This plate is the backbone of a 100 g four-rotor camera craft. Positions are in mm from the craft's centre, x to the side and y to the rear.

- Motors stand at (±39.7, −27.6) and (±36.5, 29.6). Each takes four M2 screws on a 9 mm circle, or three M1.4 on 6.6 mm. A 3 mm clip on the shaft turns just below the motor's base.
- Each motor pulls up with 1.5 N. Crashes load the arms far harder, and a bent arm ends the plate's life.
- M2 screws hold a control board at (±18.03, 0) and (0, ±18.03), a spare board at (±10, ±10), the camera cage at (±10.2, −34.0), with a spare pair of places at (±10.2, −20.8), and a tail post at (0, 35.2).
- The cage has chins that hang in front of the plate, with their rear faces at y = −37.8.
- The board's USB socket hangs above (−1.4, 12.7).
- 200 a year, as light as strength allows.

Crashes decide the section, not thrust. The plate is routed from 2.5 mm 7075-T6 sheet and anodised. The front arms are 5.3 mm wide at the root, 29 mm from the motor. Thrust gives 8 MPa there, and the arm yields at about 90 N. In 6061 that would be about 50 N.

Each arm widens into a pad for the motor screws, with a 3.5 mm hole in which the shaft clip turns freely. Two of the three M1.4 holes run into M2 holes, because the two circles lie so close.

The side holes for the board sit on lugs and the front one on a tongue, which need little metal. Windows lighten the rest, one of them under the USB socket. The front edge stops at y = −37.6, 0.2 mm behind the cage's chins. The outline is bevelled 0.4 mm on both faces.

The model, in FreeCAD:

```python
"""Bottom plate."""

import math
import FreeCAD as App
import Part
from FreeCAD import Vector

BOTTOM_T = 2.5
M2_CLEAR = 2.1
FRONT_ARM, REAR_ARM = (39.7, -27.6, -26), (36.5, 29.6, 34)
ARMS = {"front right": (-FRONT_ARM[0], FRONT_ARM[1], 180 - FRONT_ARM[2]), "front left": FRONT_ARM,
        "rear left": REAR_ARM, "rear right": (-REAR_ARM[0], REAR_ARM[1], 180 - REAR_ARM[2])}
MOTOR_PCD, SMALL_MOTOR_PCD, SMALL_MOTOR_HOLE, SHAFT_RELIEF = 9.0, 6.6, 1.5, 3.5  # 4 x M2 and 3 x M1.4 motor faces
BOARD_PITCH, SPARE_PITCH = 25.5, 20.0  # whoop board, turned 45 degrees; 20 x 20 stack
BOARD_HOLES = [(BOARD_PITCH / math.sqrt(2) * c, BOARD_PITCH / math.sqrt(2) * s) for c, s in ((1, 0), (0, 1), (-1, 0), (0, -1))]
CAGE_SCREW_X = 10.2
CAGE_LOW_Y = -34.0
CAGE_SPARE_Y = -20.8
STANDOFF_Y = 35.2
PLATE_BEVEL, FORK_Y = 0.4, -37.6
PAD = [(-7.0, 2.5, 3), (-4.6, 5.7, 0.8), (-2.0, 5.6, 1), (-0.9, 4.4, 1.1), (0.9, 4.4, 1.1), (2.0, 5.6, 1), (4.7, 5.8, 1.2), (7.6, 2.0, 1.2)]  # along and across the arm
NOSE_EDGE = [(0, -36.3, 11.5), (5.6, -34.3, 2), (7.7, FORK_Y, 0.6)]
BOTTOM_NOSE = [(12.8, FORK_Y, 0.6), (13.2, -17.3, 2.6)]
BOTTOM_WAIST = [(14.0, -11.8, 2), (13.7, -8.4, 3), (9.9, -5.2, 1.1), (20.8, -1.9, 2.2), (20.8, 1.9, 2.2), (9.9, 5.0, 1.1), (13.8, 8.0, 3), (14.2, 10.8, 2)]
BOTTOM_TAIL = [(11.4, 16.3, 3), (6.4, 20.3, 3), (4.9, 35.9, 1), (0, 38.9, 1)]
NOSE_WINDOW = [(0, -33.5, 7), (6.3, -31.4, 4), (6.1, -25.6, 1.5), (5.6, -24.4, 0.8), (6.1, -23.2, 1.1), (6.0, -15.7, 1.2), (3.0, -15.7, 1.2), (3.0, -21.0, 2.9)]
STRAP_SLOT = [(2.5, -3.6, 0), (2.5, -9.7, 1.2), (5.0, -9.7, 1.2), (5.0, 7.5, 1.2), (2.5, 7.5, 1.2), (2.5, 1.3, 0)]
USB_WINDOW = [(6.5, 10.3, 2.8), (6.5, 16.2, 2.8)]
TAIL_WINDOW = [(0, 20.7, 1.5), (2.4, 22.2, 1.1), (1.3, 32.0, 1.2)]
LUG_WINDOW = [(10.0, -3.4, 1.1), (16.0, -1.5, 1.6), (16.0, 1.5, 1.6), (10.0, 3.3, 1.1)]


def chain(corners):
    """Lines from corner to corner, with each corner rounded to its radius."""
    points, ends = [Vector(x, y, 0) for x, y, r in corners], []
    for k, (p, (x, y, r)) in enumerate(zip(points, corners)):
        if not r:
            ends.append((p, None, p))
            continue
        a, b = (points[k - 1] - p).normalize(), (points[(k + 1) % len(points)] - p).normalize()
        half = a.getAngle(b) / 2
        ends.append((p + a * (r / math.tan(half)), p + (a + b).normalize() * (r / math.sin(half) - r), p + b * (r / math.tan(half))))
    edges = []
    for k, (first, middle, last) in enumerate(ends):
        if middle is not None:
            edges.append(Part.Arc(first, middle, last).toShape())
        following = (k + 1) % len(ends)
        assert (ends[following][0] - last).dot(points[following] - points[k]) > 0, f"no room for the radii at {corners[k]}"
        edges.append(Part.makeLine(last, ends[following][0]))
    return Part.Wire(edges)


def region(corners):
    """The face inside a list of corners."""
    return Part.Face(chain(corners))


def both_sides(half):
    return [*half, *[(-x, *rest) for x, *rest in half[::-1] if x]]


def both_cheeks(half):
    return [*[(u, -w, *rest) for u, w, *rest in half], *half[::-1]]


def on_arm(arm, u, w):
    """The point u along the arm from the rotor axis and w across it."""
    c, s = math.cos(math.radians(arm[2])), math.sin(math.radians(arm[2]))
    return arm[0] + u * c - w * s, arm[1] + u * s + w * c


def polar(radius, count, start=0):
    return [(radius * math.cos(math.radians(start + 360 * k / count)), radius * math.sin(math.radians(start + 360 * k / count))) for k in range(count)]


MOTOR_HOLES, SMALL_MOTOR_HOLES = polar(MOTOR_PCD / 2, 4, 45), polar(SMALL_MOTOR_PCD / 2, 3)
LOW_SCREWS = [(s * CAGE_SCREW_X, CAGE_LOW_Y) for s in (1, -1)]
BOTTOM_HOLES = {
    M2_CLEAR: [*BOARD_HOLES, *LOW_SCREWS, (0, STANDOFF_Y), *[(s * CAGE_SCREW_X, CAGE_SPARE_Y) for s in (1, -1)], *polar(SPARE_PITCH / math.sqrt(2), 4, 45),
               *[on_arm(arm, *p) for arm in ARMS.values() for p in MOTOR_HOLES]],
    SMALL_MOTOR_HOLE: [on_arm(arm, *p) for arm in ARMS.values() for p in SMALL_MOTOR_HOLES],
    SHAFT_RELIEF: [arm[:2] for arm in ARMS.values()]}


def bottom_outline():
    pad = lambda arm: [(*on_arm(arm, u, w), r) for u, w, r in both_cheeks(PAD)]
    return region(both_sides([*NOSE_EDGE, *BOTTOM_NOSE, *pad(FRONT_ARM), *BOTTOM_WAIST, *pad(REAR_ARM), *BOTTOM_TAIL]))


def bottom_windows():
    lugs = [region([(s * x, y, r) for x, y, r in LUG_WINDOW]) for s in (1, -1)]
    return [region(both_sides(half)) for half in (NOSE_WINDOW, STRAP_SLOT, USB_WINDOW, TAIL_WINDOW)] + lugs


plate = bottom_outline().extrude(Vector(0, 0, BOTTOM_T))
rims = [e for e in plate.Edges if e.BoundBox.ZLength < 0.1]
plate = plate.makeChamfer(PLATE_BEVEL, rims)
plate = plate.cut([window.extrude(Vector(0, 0, BOTTOM_T)) for window in bottom_windows()])
for d, places in BOTTOM_HOLES.items():
    plate = plate.cut([Part.makeCylinder(d / 2, BOTTOM_T + 2, Vector(x, y, -1)) for x, y in places])

result = plate.removeSplitter()
Part.show(result)
```
